In a robot's wrist a small belt drives a gear shaft, and it needs a housing that also carries the shaft's front bearing. Datum: the shaft's axis, z up, y = 0 on the front of the wrist's plate.

The bearing sits in a cap with a 40 mm spigot, 2 mm deep, and a 70 mm flange with eight M3 screws on a 57 mm circle. Its seat is 16 mm in front of the plate. The motor's shaft is at z 120 and slides 4 mm for tension; its four nuts, on a 46 mm circle, must stay within reach. The 6 mm belt runs 8 mm in front of the plate, 25 mm wide over both runs.

The plate has M4 threads at x ±39, z 48/158, and at x 0, z 191, and 4 mm dowels at x ±39, z 64. A sheet lid goes on with the four outer screws. The wrist's cover leaves 98 mm of width and room up to z 205. 400 a year.

The front bearing must line up with one in the plate behind, so this is a bearing support first and a cover second. It is milled from one 6061 block, 16 mm thick, and located by two 4 mm dowels. The 40 mm bore for the cap is cut in the same piece as their holes.

Round the shaft the outline narrows to 75 mm, just over the cap's flange. Above, it is 96 mm wide and ends at z 204 in a rounded top, inside the cover's opening.

A window of 56 x 126 mm opens the motor's end, so the pulley and the four nuts can be reached with only the lid off. Between window and bore the belt runs in a channel 30 mm wide and 13 mm deep, cut from behind. The pulleys' flanges stand 8 mm apart, so the belt can run 1 mm forward, to 12 mm from the plate. In a channel only 12 mm deep its edge would then rub on the floor; here it keeps 1 mm free. The 3 mm left in front keeps the ring whole for the cap's screws. These also reach to 12 mm from the plate, so the eight holes are set with only one over the channel, midway between the belt's two runs. Turned by 22.5°, two screws would end in the belt's way.

One screw at the top holds the case while the lid is off.

The part in CadQuery (millimetres):

```python
"""Belt case. Here the shaft's axis lies at z = 20, and the front of the wrist's plate at y = -32."""

import cadquery as cq

PITCH = {3: 0.5}
CLEAR = {4: 4.5}
SLIP = 0.02  # reamed holes for dowels
SPINE_Y = (-32, -22)
CASE_Y = -48
CASE_W = 96
CASE_TOP = 224
HUB_Z = 20
HUB_D = 74


def hub_end(half, z):
    """The outline round the hub, from a width of 2 x half at height z."""
    r = HUB_D / 2 + 0.5
    return [(half, z), (r, z - 1.2 * (half - r)), (r, HUB_Z - r), (-r, HUB_Z - r), (-r, z - 1.2 * (half - r)), (-half, z)]


def make_belt_case():
    half = CASE_W / 2
    depth = SPINE_Y[0] - CASE_Y
    front = cq.Workplane("XZ", origin=(0, CASE_Y, 0))

    case = (
        front.polyline([(-half, CASE_TOP), (half, CASE_TOP), *hub_end(half, 58)])
        .close()
        .extrude(-depth)
    )
    waist = cq.selectors.BoxSelector((-half - 1, CASE_Y - 1, 40), (half + 1, SPINE_Y[0] + 1, 60))
    case = case.edges("|Y").edges(waist).fillet(8)
    case = case.edges("|Y and >Z").fillet(half - 6)
    case = case.edges("|Y and <Z").fillet(HUB_D / 2 + 0.4)

    case = case.cut(front.center(0, HUB_Z).circle(20).extrude(-depth))
    case = case.cut(front.center(0, 123).rect(56, 126).extrude(-depth).edges("|Y").fillet(12))
    channel = cq.Workplane("XY").box(30, depth - 3, 50, centered=(True, False, False))
    case = case.cut(channel.translate((0, CASE_Y + 3, HUB_Z)))  # 1 mm clear of the belt when it runs against its front flanges

    # Clearance holes
    case = (
        case.copyWorkplane(front)
        .pushPoints([(-39, 68), (-39, 178), (39, 68), (39, 178), (0, CASE_TOP - 13)])
        .hole(CLEAR[4])
    )

    # they bring the input shaft's two bearings in line
    case = case.copyWorkplane(front).pushPoints([(-39, 84), (39, 84)]).hole(4 + SLIP)

    # Blind threads with the core drilled deeper
    # the only one over the belt's channel ends between the belt's two runs
    for d, deep in ((3, 6), (3 - PITCH[3], 8)):
        case = case.copyWorkplane(front).center(0, HUB_Z).polarArray(57 / 2, 0, 360, 8).hole(d, deep)
    return case


result = make_belt_case()
```
